- At the rear of a drone, holds three aerials below the metal centre plates and an arming button below the rotors.
- Datum: middle of the underside of a cross plate, y to the rear, z up. The cross plate is 6 mm thick (y ±3) and 18 mm high here, with one M3 thread in its underside at the datum.
- Two receiver aerials, 3 mm across and 65 mm long, must lie level and at right angles to each other.
- One whip aerial, 9 mm across and 72 mm long, hangs upright from a socket with a 6.35 mm thread, 11 mm long.
- The button has an 8 mm barrel 12 mm long, threaded for 10 mm, and a nut 13 mm across flats. It is pressed from the rear with up to 20 N.
- The metal plates start at z 76 mm.
- Aluminium legs stand against the cross plate's rear face, from x ±20.5 mm outward and back to y 9 mm. Two 10 mm aluminium tubes run front to rear at x ±33 mm, z 31 mm, and end at y 44 mm.
- Outdoors; 25 a year.

Seats in three directions would need several bent and joined pieces in metal, and metal near aerials spoils their reception. At 25 a year I sinter it in one piece from black PA12.

One screw holds a 3 mm foot under the cross plate. Alone it would let the holder twist, so a rib 8 mm high and 24 mm wide bears on the plate's rear face and takes the thumb's push.

The upright wall is 48 mm wide and 3 mm thick. The button's 8.4 mm hole is at z 28 mm, so its wires pass over the top of the cross plate.

Two bosses, 7 mm across with 3.2 mm bores, point 45° left and right and set the receiver aerials at right angles. A shelf at z 42 mm takes the whip's socket 15 mm behind the wall. The whip hangs free there, and all of it stays well below the metal plates. But the left tube passes 8.5 mm from the whip's upper end, and the left receiver aerial passes about 7 mm from the whip. Both can cost range, so test the range of both radio links on the ground, with the whip sending, before the first flight.

The model, in build123d:

```python
"""Aerial holder. Screwed under the cross plate, with a rib against its rear face. It holds the aerials below the plates, in sight of the pilot, and the arming button below the rotors."""

from build123d import *

M3_CLEAR = 3.4
GEAR_T = 6
HOLDER_W, HOLDER_T, HOLDER_WALL_Y, HOLDER_H, HOLDER_FOOT_W, SHELF_W = 48, 3, 12, 42, 24, 18
BUTTON_AT = (9, 28)
BUTTON_D = 8
WHIP_AT = (-15, 30)
SMA_D = 6.35
AERIAL_AT = (12, HOLDER_WALL_Y - 2, -7)
AERIAL_D = 3
AERIAL_SPREAD = 45
AERIAL_BOSS_D = 7
AERIAL_BOSS_L = 16
UP = (Align.CENTER, Align.CENTER, Align.MIN)
AERIAL_SEATS = [Pos(side * AERIAL_AT[0], *AERIAL_AT[1:]) * Rot(0, 0, -side * AERIAL_SPREAD) * Rot(-90, 0, 0) for side in (-1, 1)]

low, back = AERIAL_AT[2] - AERIAL_BOSS_D / 2 - 1, HOLDER_WALL_Y + HOLDER_T
with BuildPart() as holder:
    with BuildSketch(Plane.YZ):
        Polygon((-GEAR_T, -HOLDER_T), (back, -HOLDER_T), (back, 8), (GEAR_T / 2, 8), (GEAR_T / 2, 0), (-GEAR_T, 0), align=None)
    extrude(amount=HOLDER_FOOT_W / 2, both=True)
    with BuildSketch(Plane.XZ.offset(-back)), Locations((0, (HOLDER_H + low) / 2)):
        RectangleRounded(HOLDER_W, HOLDER_H - low, 2)
    extrude(amount=HOLDER_T)
    with BuildSketch(Plane.XY.offset(HOLDER_H)):
        with Locations((WHIP_AT[0], back)):
            Rectangle(SHELF_W - 4, WHIP_AT[1] - back, align=(Align.CENTER, Align.MIN))
        with Locations(WHIP_AT):
            Circle(SHELF_W / 2 - 2)
            Circle(SMA_D / 2 + 0.2, mode=Mode.SUBTRACT)
    extrude(amount=-HOLDER_T)
    with Locations(*AERIAL_SEATS):
        Cylinder(AERIAL_BOSS_D / 2, AERIAL_BOSS_L, align=UP)
        Cylinder(AERIAL_D / 2 + 0.1, 2 * AERIAL_BOSS_L, mode=Mode.SUBTRACT)
    with Locations(Plane.XZ.offset(-back) * Pos(*BUTTON_AT)):
        Cylinder(BUTTON_D / 2 + 0.2, HOLDER_T, align=UP, mode=Mode.SUBTRACT)
    Hole(M3_CLEAR / 2)

result = holder.part
```
